A circuit breaker pole has a rod that slides up to close. A link from this rod must swing the main current blades. Positions are from the blades' pivot.

- Rod pin: 7.85 mm diameter, on a vertical line 96 mm to the left. It is 159.5 mm below the pivot when open and 91.6 mm below when closed.
- Blade pin: 7.9 mm diameter, 52 mm from the pivot. Open, it is 45.5 mm left and 25.2 mm below; closed, 35.2 mm left and 38.3 mm above.
- At the rod the link works in a slot 6.6 mm wide, which ends 13 mm below the pin. At the other end it runs between two blades at least 7.6 mm apart.
- Contact friction asks about 80 N. Allow 300 N, push and pull, for a stroke of 45 ms (estimate).
- The blades beside it carry 630 A, and 50 kA peak in a fault.
- Sealed SF6. 1,800 a year.

Both pin positions, open and closed, give the same distance: 143.4 mm between hole centres. Open, link and blade arm are still short of a straight line. The rod could go over 10 mm lower before they locked.

The link is flat and 6.35 mm thick. That leaves 0.25 mm in the rod's slot and over 1 mm between the blades, so it is guided at one end and free at the other. It is laser cut from copper and silvered. Copper is not magnetic, so a fault current in the blades does not pull the link against one of them as it would pull steel.

Closing pushes on the link, so buckling is the check. A width of 17 mm gives π² × 115,000 × 363 / 143.4² = 20 kN, against 300 N. At a hole, 9 × 6.35 = 57 mm² remains, or 5 MPa.

The round ends reach 8.5 mm past the pins, inside the slot's 13 mm. The holes are drilled to 8 mm for free turning.

The model, in build123d:

```python
"""Blade link, drawn flat: the rod pin's hole is at the origin, and the blade pin's lies along x.
The pins' places are worked out from the pole's middle at floor level, where the blades' pivot is MAIN_PIVOT."""

import math
from build123d import *

CRANK = 6.35
ROD_U = -40
POLE_SHAFT = (-20, 190)
INNER_CRANK_R = 48
POLE_SWING = 90
INSULATING_LINK = 190
ROD_PIN_RISE = 35
MAIN_PIVOT = (56, 540)
MAIN_PIN_R = 52
MAIN_OPEN = 170
MAIN_PIN_LEAD = 39
WAYS = {"+x": Vector(1, 0, 0), "-x": Vector(-1, 0, 0), "+y": Vector(0, 1, 0), "-y": Vector(0, -1, 0), "+z": Vector(0, 0, 1), "-z": Vector(0, 0, -1)}


def facing(point, way):
    """The plane at point whose normal is way; its x lies along x, or along y if way does."""
    return Plane(origin=point, x_dir=(0, 1, 0) if way[1] == "x" else (1, 0, 0), z_dir=WAYS[way])


def at(point, way="+z", turn=0):
    return facing(point, way).location * Rot(0, 0, turn)


def polar(r, angle, about=(0, 0)):
    return (about[0] + r * math.cos(math.radians(angle)), about[1] + r * math.sin(math.radians(angle)))


def heading(a, b):
    return math.degrees(math.atan2(b[1] - a[1], b[0] - a[0]))


def holes(points, axis, d, reach=4):
    """Holes along x, y or z that reach to both sides of the points."""
    with Locations(*[at(p, "+" + axis) for p in points]):
        Hole(d / 2, reach)


def pad(plane, sketch, start, end, mode=Mode.ADD):
    extrude(plane.offset(start) * sketch, amount=end - start, dir=plane.z_dir, mode=mode)


def lever(*eyes):
    """Outline drawn taut round circles (centre, radius), listed anticlockwise."""
    normals = [heading(a, b) - math.degrees(math.acos((ra - rb) / math.dist(a, b))) for (a, ra), (b, rb) in zip(eyes, eyes[1:] + eyes[:1])]
    with BuildSketch() as shape:
        with BuildLine():
            for k, (centre, r) in enumerate(eyes):
                come, go, (ahead, ahead_r) = normals[k - 1], normals[k], eyes[(k + 1) % len(eyes)]
                ThreePointArc(polar(r, come, centre), polar(r, come + (go - come) % 360 / 2, centre), polar(r, go, centre))
                Line(polar(r, go, centre), polar(ahead_r, go, ahead))
        make_face()
    return shape.sketch


def plate(sketch, t, mode=Mode.ADD):
    pad(Plane.XY, sketch, 0, t, mode)


def eyes(points, d):
    """Holes through a flat piece."""
    holes([(*p, 0) for p in points], "z", d, 20)


INNER_PIN = polar(INNER_CRANK_R, -POLE_SWING / 2, POLE_SHAFT)  # (y, z)
ROD_FOOT_Z = INNER_PIN[1] + math.sqrt(INSULATING_LINK**2 - INNER_PIN[0] ** 2)
ROD_PIN, BLADE_PIN = (ROD_U, ROD_FOOT_Z + ROD_PIN_RISE), polar(MAIN_PIN_R, MAIN_OPEN + MAIN_PIN_LEAD, MAIN_PIVOT)  # (x, z)
length = math.dist(ROD_PIN, BLADE_PIN)
width = 17
t = CRANK
d = 8
count = 2

with BuildPart() as link:
    plate(lever(((0, 0), width / 2), ((length, 0), width / 2)), t)
    eyes([(length * k / (count - 1), 0) for k in range(count)], d)

result = link.part
```
